Please design the fixed lower tube of a scooter's telescopic steering column. Heights are from its lower end.

- The steerer, 28.5 mm outside, stands in it up to 60 mm. A collar 27 mm tall grips the two together at the bottom; its gap faces the rider.
- At the top, 360 mm up, a quick clamp 14 mm tall squeezes a nylon bush, which is 24 mm deep. The clamp's gap faces forward. Two 6 mm pegs on the bush, left and right, need holes 7 mm below the end.
- Both collars are bored to suit your outside diameter, 33 mm at most.
- A 7 mm catch comes out toward the rider at 210, 260 or 310 mm and may carry 1,000 N downward.

The rider pulls or pushes with 350 N at 690 mm, fore and aft. The bore must stay smooth for a sliding sleeve. It lives outdoors. Volume is 50,000 a year.

Bending decides the wall. Above the steerer's top the moment is 350 x (690 - 60) = 220 Nm. A 31.75 mm tube with a 1.6 mm wall has a section modulus of 1,088 mm³, so it reaches 203 MPa, and 6061-T6 yields at about 240. The lowest catch hole sits in the stretched side, but the moment there is smaller: 168 Nm over the 861 mm³ left gives 195 MPa, before the local peak at the hole's edge. The margin is thin and needs a test.

The 28.55 mm bore slips over the steerer with 0.05 mm to spare. To let the collars close the tube, each end has one slit 3 mm wide and 36 mm long under its collar's gap. The slits run past collars and bush and end round, so no sharp corner starts a crack.

The catch holes are 7.3 mm and bear 1,000 N at 89 MPa. The tube is sawn from drawn stock, milled and drilled, and powder coated outside only, which keeps the bore smooth.

CAD program (CadQuery, mm):

```python
"""Outer column."""

import cadquery as cq

OUTER_D, OUTER_WALL, OUTER_FROM, OUTER_L, SLIT_W, SLIT_L = 31.75, 1.6, 252, 360, 3, 36  # 1 1/4 inch tube
BUTTON_AT = 562
BUTTON_D = 7
HEIGHTS = 3
HEIGHT_STEP = 50
PEG_D = 6
PEG_AT = 7
OUTER_BORE = OUTER_D - 2 * OUTER_WALL

column = cq.Workplane("XY").circle(OUTER_D / 2).circle(OUTER_BORE / 2).extrude(OUTER_L)

for z, way in ((0, 1), (OUTER_L, -1)):  # a slit under each collar's gap
    slit = (
        cq.Workplane("YZ")
        .center(0, z)
        .slot2D(2 * SLIT_L, SLIT_W, 90)
        .extrude(way * OUTER_D)
    )
    column = column.cut(slit)

button_holes = (
    cq.Workplane("YZ")
    .pushPoints([(0, BUTTON_AT - OUTER_FROM - k * HEIGHT_STEP) for k in range(HEIGHTS)])
    .circle((BUTTON_D + 0.3) / 2)
    .extrude(OUTER_D)
)
peg_holes = (
    cq.Workplane("XZ")
    .center(0, OUTER_L - PEG_AT)
    .circle((PEG_D + 0.2) / 2)
    .extrude(OUTER_D, both=True)
)

result = column.cut(button_holes).cut(peg_holes)
```
